A robot's welding torch has a bent neck that is swapped when worn. Design the nut that holds it in its socket. It is tightened with an ordinary spanner, sees heat and some spatter, and must not work loose as the arm jerks about. The neck mustn't turn while it is tightened; a pin in the socket already sees to that.

Heights from the socket's end face, toward the nozzle:

- Socket: brass, male thread M30 × 1.5 from −13 to 0. Behind that an undercut, 27.6 mm across, runs back to −16, and from there it is 30 mm across, or less.
- Collar on the neck: 27.5 mm across, 0 to 4, to be pressed against the socket.
- Neck: 20 mm tube, straight up to 30, and carrying no current.

We make 400 torches a year.

Hexagon brass bar, 36 mm across flats, needs only turning and one tapped hole, and the spanner flats come free. C360 cuts quickly and suits an M30 × 1.5 thread that is undone at every change of neck.

The nut is 23 mm long. The thread starts 14 mm behind the socket's end, so it covers the whole male thread. In front, a 5 mm wall with a 21 mm hole lets the 20 mm neck through and bears on the collar from 22 to 26.9 mm diameter, between their chamfered edges. The corners are turned down to 40 mm, and both ends are chamfered for the hand.

Against loosening there is a radial M3 hole, 2 mm ahead of the socket's end. A small screw in it presses on the collar. The collar can't turn in the socket, so the nut can't either. At that height the screw misses the socket's thread and can't damage it.

CAD program (CadQuery, mm):

```python
"""Neck nut. Heights are from the robot's tool face, toward the nozzle; the socket's end face is at 156."""

import math
import cadquery as cq

LEAD_IN = 0.5  # chamfer on seats and spigots
JACKET_OUTSIDE = 20
SOCKET_SHOULDER = 140
SOCKET_TOP = 156
NUT_THREAD = 30
NUT_FLATS = 36
NECK_COLLAR = 27.5
NUT_SCREW = 3

low = SOCKET_SHOULDER + 2
seat = SOCKET_TOP + 4
top = SOCKET_TOP + 9
thread_radius = NUT_THREAD / 2
mouth_radius = (JACKET_OUTSIDE + 1) / 2

nut = (
    cq.Workplane("XZ")
    .polyline([
        (NUT_FLATS / 2, low),
        (NUT_FLATS / 2 + 2, SOCKET_SHOULDER + 4),
        (NUT_FLATS / 2 + 2, SOCKET_TOP + 6),
        (NUT_FLATS / 2 - 1, top),
        (mouth_radius + LEAD_IN, top),
        (mouth_radius, top - LEAD_IN),
        (mouth_radius, seat + LEAD_IN),
        (mouth_radius + LEAD_IN, seat),
        (thread_radius, seat),
        (thread_radius, low + LEAD_IN),
        (thread_radius + LEAD_IN, low),
    ])
    .close()
    .revolve(360, (0, 0, 0), (0, 1, 0))
)

hexagon = (
    cq.Workplane("XY", origin=(0, 0, SOCKET_SHOULDER))
    .polygon(6, NUT_FLATS / math.cos(math.pi / 6))
    .extrude(30)
)
nut = nut.intersect(hexagon)

# bears on the clocked collar and so locks the nut
screw_hole = (
    cq.Workplane("XZ", origin=(0, -(NECK_COLLAR / 2 - 1), SOCKET_TOP + 2))
    .circle(NUT_SCREW / 2)
    .extrude(7)
)
nut = nut.cut(screw_hole)

result = nut
```
